Two guides, one on each side, keep a row of ferrite blanks in line from the infeed to a flanged grinding wheel. Take x from that wheel's axis toward the coming work, and z from the rails' ledges. The ledges support the guide from x = 111 to 749 and from 871 to 997, with M6 threads at x = 148, 432, 656 and 940, y = ±38. The blanks are 48.6 mm wide before this wheel and 48 after it; their sides begin at z = 10. The wheel's flanges, of radius 135, lie at y = ±24 to ±30, with their axis at most at z = -102. Another wheel, at x = 375, comes down to z = 16.3 over the guides. Allow 300 N across the row there. Between the guides, the rails' crowns reach out to y = ±23, and rise from z = 10 at these edges to 17.6 in the middle; in front, brackets stand against the rail bed from y = -50 outward, higher than the guides. Abrasive coolant washes over everything. For other widths, rails, guides and wheels are changed together; the guides must be set to the blank. The yearly need is 80.

A single part serves both sides: slots and lead-ins are symmetrical about its middle, so it is simply turned round. It is stainless 420, milled from flat bar and hardened against the abrasive row; sole and guiding face are ground.

At 16 mm high it covers about 6 mm of the blank's side, and stays 0.3 mm under the upper wheel at its lowest. Its length of 904 mm spans the gap between the ledges in one piece and ends 2.4 mm from the flanges' rims, so blanks are guided almost into the cut.

It is 25 mm wide. With 300 N midway between screws 284 mm apart, it bends by 300 x 284³ / (48 x 200,000 x 20,800) = 0.03 mm.

Slots across the guide allow 3 mm each way, to set 0.2 mm of play beside the blank. Its face then lies at y = 24.5 and its back at 49.5, so its neighbours stop it sooner: the rail's crown after 1.5 mm inward, and in front the brackets after 0.5 mm outward. That is enough to set the play, but not for other widths, which need guides of their own. Each end flares by 2 mm over 15, to catch a blank that comes out of line.

The part in build123d (millimetres):

```python
"""Long side guide, as it lies on the +y side.

The origin is on its sole, at the middle of its length and of its slots: 544 from the flanged wheel's axis, and 38.3 from the row's middle.
"""

from build123d import *

WORK_W = 48
GUIDE_H = 16
RAIL_SCREW_Y = 38
SIDE_GUIDES = {"Long side guide": (144, 904, (-396, -112, 112, 396)), "Short side guide": (-814, 644, (-287, -182, 0, 182, 287))}
CLEAR = {4: 4.5, 5: 5.5, 6: 6.6, 8: 9, 10: 11, 12: 13.5, 16: 17.5}
ADD, CUT = Mode.ADD, Mode.SUBTRACT
RIGHT = (1, 0, 0)
REAR = (0, 1, 0)
UP = (0, 0, 1)
CENTRE = [(0, 0)]


def ends(span):
    return sorted(span) if isinstance(span, (tuple, list)) else (-span / 2, span / 2)


def both_sides(half):
    """A whole outline from its half on the positive side."""
    return half + [(-u, *rest) for u, *rest in reversed(half)]


def across(axis, level):
    """The plane across an axis at that level, and the way of the axis."""
    return {"x": (Plane.YZ.offset(level), RIGHT), "y": (Plane.XZ.offset(-level), REAR), "z": (Plane.XY.offset(level), UP)}[axis]


def outline(corners):
    """A sketch through corners (u, v) or (u, v, radius)."""
    with BuildSketch(mode=Mode.PRIVATE) as sketch:
        with BuildLine():
            Polyline([c[:2] for c in corners], close=True)
        make_face()
        for u, v, radius in (c for c in corners if len(c) == 3 and c[2]):
            fillet(sketch.vertices().sort_by_distance((u, v, 0))[0], radius)
    return sketch.sketch


def pull(sketch, axis, span, mode=ADD):
    low, high = ends(span)
    plane, way = across(axis, low)
    add(extrude(plane * sketch, high - low, dir=way, mode=Mode.PRIVATE), mode=mode)


def prism(axis, corners, span, mode=ADD):
    pull(outline(corners), axis, span, mode)


def slots(axis, width, length, angle, span, at=CENTRE, mode=CUT):
    with BuildSketch(mode=Mode.PRIVATE) as sketch, Locations(*at):
        SlotCenterToCenter(length, width, rotation=angle)
    pull(sketch.sketch, axis, span, mode)


def side_guide_plan(name):
    """With a lead-in at each end."""
    half, face = SIDE_GUIDES[name][1] / 2, WORK_W / 2 + 0.2 - RAIL_SCREW_Y
    return both_sides([(half - 15, face), (half, face + 2), (half, face + 25)])


name = "Long side guide"

with BuildPart() as part:
    prism("z", side_guide_plan(name), (0, GUIDE_H))
    slots("z", CLEAR[6], 6, 90, (0, GUIDE_H), [(x, 0) for x in SIDE_GUIDES[name][2]])

result = part.part
```
